One motor has to turn two worms at once, and a hand wrench must be able to do the same from the far end. Measured from the middle, plain bushes of 8 mm bore stand from 72 to 84 mm on both sides, and the worms, also bored 8 mm, are held by Ø3 pins at ±46 mm. The motor's coupling has a 7.2 mm hexagon and starts 85.5 mm to the right. On the left a hand-release clutch with a 7.1 mm hexagon covers 85.5 to 92 mm and is held by an M3 screw along the axis. The motor gives 1 Nm, and up to 1.5 Nm when the wheels that the worms turn meet their stops; the clutch slips at 1.2 Nm. Assembly is endwise, through bushes and worms. Quantity: one a year, for dry use.

Endwise assembly rules out any shoulder, so this is a straight bar of 303 stainless, 184 mm long and ground to 7.96 mm, which runs in the bushes with 0.04 mm of play.

Each end has a 7 mm hexagon, 7 mm long. Its corners would measure 8.1 mm, so the round bar just trims them and nothing stands proud to catch in a bush. The hexagons start at 85 mm, outside the bushes. The left end is tapped M3, 8.5 mm deep, for the clutch's screw.

The pin holes at ±46 mm are reamed 2.98 mm, so the pins are tight in the shaft. They are also its weakest sections. At the motor's 1.5 Nm the plain bar sees 15 MPa of shear, and even four times that beside a hole is low for this steel, so it needs no hardening. The ends are chamfered 0.5 mm to enter the bushes.

The part in CadQuery (millimetres):

```python
"""Cross shaft, drawn along Z from its middle: its left end is at -Z, its right end at +Z."""

import math

import cadquery as cq

PITCH = {2: 0.4, 2.5: 0.45, 3: 0.5, 4: 0.7, 5: 0.8, 6: 1, 8: 1.25}
PLAY = 0.04  # comes off shafts and spigots that run or slip
TIGHT = 0.02  # comes off the holes that pins are pressed into
LEAD_IN = 0.4
LATCH_X = 61
CROSS_D = 8
CROSS_X = 92
CROSS_HEX = 7
LUG_X = (74, 84)
WORM_PIN_X = 15  # inward from the middle of the worm

r = (CROSS_D - PLAY) / 2
part = cq.Workplane("XY").cylinder(2 * CROSS_X, r).faces("|Z").edges().chamfer(0.5)

# Hexagons milled on both ends
hex_length = CROSS_X - (LUG_X[1] + 1)
for low in (-CROSS_X, LUG_X[1] + 1):
    waste = (
        cq.Workplane("XY", origin=(0, 0, low))
        .circle(CROSS_D)
        .polygon(6, CROSS_HEX / math.cos(math.radians(30)))
        .extrude(hex_length)
        .rotate((0, 0, 0), (0, 0, 1), 30)
    )
    part = part.cut(waste)

# Reamed pin holes, with a lead-in on the +X side
pin_d = 3 - TIGHT
pin_z = LATCH_X - WORM_PIN_X
part = (
    part.copyWorkplane(cq.Workplane("YZ", origin=(CROSS_D / 2, 0, 0)))
    .pushPoints([(0, -pin_z), (0, pin_z)])
    .cskHole(pin_d, pin_d + LEAD_IN, 90, depth=CROSS_D)
)

# M3 thread in the left end; under the blind thread the drill goes on
left_end = cq.Workplane("XY", origin=(0, 0, -CROSS_X))
part = part.copyWorkplane(left_end).circle(3 / 2).cutBlind(8.5)
part = part.copyWorkplane(left_end).circle((3 - PITCH[3]) / 2).cutBlind(8.5 + 2.5 * PITCH[3])

result = part
```
